The foot of a wall climbing robot tilts freely on its shin, and its vacuum has to pass through that joint. This is the male half.

Heights are from the ball's centre. The socket is made for an 8 mm ball, with an O-ring round the equator. A retaining cap above the ball has a 7.1 mm mouth, and the foot must tilt 30° every way. The shin's underside is 17 mm up and has an M5 thread. Another fitting comes down that thread from above, so no more than 7 mm is free. Round the joint lies a spring, 12.6 mm inside.

The foot is assembled first. After that, the only way to drive this part is a 5 mm bore straight below the ball. Worst load: 51 N sideways at the ball. It must not corrode, wear the seal or leak at the thread. Twelve a year.

Seal and tilt both want a smooth round ball, so the stud is turned from 303 stainless. One tool finishes ball and neck in one pass, and the ball is then polished so that it does not wear the O-ring.

A 2 mm bore carries the air. The neck is 4 mm, thin enough to tilt 30° in the cap's mouth. At its root, 14 mm from the ball's centre, 51 N gives 714 N mm. The hollow neck has 5.9 mm³, so the stress is 121 MPa, about half of this steel's yield. Radii of 0.5 mm ease both ends of the neck. The 3.8 mm relief above the collar could reach 187 MPa if the collar's seat gave no support, still below yield.

A collar, 7 mm across and 3 mm thick, seats on the shin. Above it the stud is 6.5 mm long, with a short relief so that the thread pulls the collar fully home; sealant closes the thread. A 2.5 mm hexagon socket in the ball's underside takes a key through the bore below.

The model, in build123d:

```python
"""Ball stud. Hollow, so that the air passes through the ankle; driven by a key in the ball's end."""

from math import radians, tan
from build123d import *

M5 = 5
DRILL_POINT = 118
BALL_D, BALL_BORE = 8, 2
NECK_D, NECK_FILLET, STUD_SEAT = 4, 0.5, 17
STUD_COLLAR_D, STUD_COLLAR = 7, 3
STUD_RELIEF_D, STUD_RELIEF, STUD_L = 3.8, 1.2, 6.5
STUD_HEX, STUD_HEX_DEPTH, STUD_HEX_DRILL, STUD_LEAD_IN = 2.5, 3.5, 5, 0.6
UP = (Align.CENTER, Align.CENTER, Align.MIN)
DOWN = (Align.CENTER, Align.CENTER, Align.MAX)


def half_section(*corners):
    """The half section of a round piece, from its (radius, height) corners."""
    with BuildSketch(Plane.XZ) as section:
        with BuildLine():
            Polyline(*corners, close=True)
        make_face()
    return section.sketch


def blind_hole(d, depth, thread=None, thread_depth=None):
    """A drilled hole from z = 0 downward with the drill's point, and its thread if it has one."""
    mouth = [(thread / 2, 0), (thread / 2, -thread_depth), (d / 2, -thread_depth)] if thread else [(d / 2, 0)]
    with BuildPart() as hole:
        revolve(half_section((0, 0), *mouth, (d / 2, -depth), (0, -depth - d / 2 / tan(radians(DRILL_POINT / 2)))), Axis.Z)
    return hole.part


with BuildPart() as stud:
    Sphere(BALL_D / 2)
    Cylinder(NECK_D / 2, STUD_SEAT, align=UP)
    with Locations((0, 0, STUD_SEAT)):
        Cylinder(STUD_COLLAR_D / 2, STUD_COLLAR, align=DOWN)
        Cylinder(STUD_RELIEF_D / 2, STUD_RELIEF, align=UP)
    fillet(stud.edges().filter_by(GeomType.CIRCLE).filter_by(lambda edge: abs(edge.radius - NECK_D / 2) < 0.01), NECK_FILLET)
    with Locations((0, 0, STUD_SEAT + STUD_RELIEF)):
        Cylinder(M5 / 2, STUD_L - STUD_RELIEF, align=UP)
    chamfer(stud.edges().filter_by(GeomType.CIRCLE).sort_by(Axis.Z)[-1], STUD_LEAD_IN)
    Hole(BALL_BORE / 2)
    with Locations(Location((0, 0, -BALL_D / 2), (180, 0, 0))):
        add(blind_hole(STUD_HEX, STUD_HEX_DRILL), mode=Mode.SUBTRACT)
    with BuildSketch(Plane.XY.offset(-BALL_D / 2)):
        RegularPolygon(STUD_HEX / 2, 6, major_radius=False)
    extrude(amount=STUD_HEX_DEPTH, mode=Mode.SUBTRACT)

result = stud.part
```
